- Houses the plugs and cable entry at the back of a robot's base.
- Datum: centre of the box on the casting's rear face, x across, y up.
- Eight M8 hexagon spacers, 120 long, clamp its floor, on liquid gasket, to the casting at x = ±145 and ±22, y = -122 and 104. Lids screw onto their ends.
- Cable opening in the casting: 270 x 110, centred at y = -46.
- Earth bolt at (-80, 60), with an 18 mm flange that must touch the casting.
- The two lids are cut to suit and meet at x = 0, over an upright mullion of 20 x 286 x 2 that is welded in flush with the box's edge. Their foam gasket is 6 wide and 3 thick, and seals at 2.
- Oil mist and dust must stay out. Sockets up to 60 mm sit in one lid.
- Production: 100 a year.

At 100 a year a press tool doesn't pay, so one laser-cut blank of 2 mm DC01 is folded up on four sides. The walls lap at the corners, which are welded shut, since open corners would let oil mist in. Powder coating follows the welding.

Outside it measures 400 x 290, which puts the walls well beyond the outer spacers and leaves room for gasket and nuts. The walls are 120 high. The spacers stand on the 2 mm floor and end at 122, so the lids squeeze the 3 mm gasket to 2 on the box's edge and on the mullion.

The floor repeats the casting's 270 x 110 opening, with its corners rounded by 20. Its eight 9 mm holes let the spacers' studs through. A 26 mm hole clears the earth bolt's flange, which then sits on the iron and not on paint.

The base behind the opening is open under its foot and through its fork slots, so oil mist and dust would get into the box round the cables. A block of closed-cell NBR foam, 280 x 120 x 40 with its corners rounded by 25, is therefore pressed into the opening. It is 5 larger all round, since a cast opening may be 2 out. Each of the nine leads has a hole of its own in the foam, 1 smaller than the lead, and is laid into it through a slit from the edge. A slit alone would gape on both sides of a round lead.

With all its spacers on paint, the box itself would have no sure earth, while the plugs carry 400 V. So before coating, a spot of 18 mm round each of the two holes at (±145, 104) is masked on the inside. The spacers measure 15 across their corners, so these two bear wholly on bare steel, and their studs join the box to the earthed casting.

The model, in OpenSCAD, is of the folded box alone, since the mullion and the foam block are pieces of their own:

```openscad
// Connector box.

$fn = 96;
eps = 0.01;

CLEAR_8 = 9; // clearance hole for M8
WELD_GAP = 0.2;

TOWER_WINDOW = [270, 110, 140]; // width, height, middle
BOX_BOTTOM = 28;
BOX_MIDDLE = 158;
BOX_DEPTH = 120;
BOX_PILLARS = [for (x = [-145, -22, 22, 145], y = [-122, 104]) [x, y]]; // the upper outer two earth the box: masked 18 wide inside before coating
BOX_EARTH = [-80, 60];

// folded sheet: flat floor, thickness and inside bend radius
length = 392;
width = 282;
t = 2;
radius = 2;

function arc(centre, r, first, last, steps = 24) =
    [for (i = [0:steps])
        let (a = first + (last - first) * i / steps)
        centre + r * [cos(a), sin(a)]];

// A bend and its wall, seen in (out, up), from the floor's edge at `at`.
module fold_profile(at) {
    centre = [at, radius + t];
    polygon(concat(
        [[at - t, 0]],
        arc(centre, radius + t, -90, 0),
        [[at + radius + t, BOX_DEPTH], [at + radius, BOX_DEPTH]],
        arc(centre, radius, 0, -90),
        [[at - t, t]]
    ));
}

// The wall runs past each end of its bend by lap, to close the corner.
module wall(side, at, span, lap) {
    rotate([0, 0, side]) {
        rotate([90, 0, 0])
            linear_extrude(span, center = true)
                fold_profile(at);
        translate([at + radius, -span / 2 - lap, radius + t])
            cube([t, span + 2 * lap, BOX_DEPTH - radius - t]);
    }
}

module folded_box() {
    translate([-length / 2, -width / 2, 0])
        cube([length, width, t]);
    for (side = [90, 270])
        wall(side, width / 2, length, radius + t);
    for (side = [0, 180])
        wall(side, length / 2, width, radius - WELD_GAP);
}

module rounded_rectangle(size, r) {
    offset(r)
        square([size[0] - 2 * r, size[1] - 2 * r], center = true);
}

difference() {
    folded_box();

    translate([0, 0, -eps])
        linear_extrude(t + 2 * eps) {
            translate([0, TOWER_WINDOW[2] - BOX_BOTTOM - BOX_MIDDLE])
                rounded_rectangle([TOWER_WINDOW[0], TOWER_WINDOW[1]], 20);
            for (p = BOX_PILLARS)
                translate(p)
                    circle(d = CLEAR_8);
            translate(BOX_EARTH)
                circle(13);
        }
}
```
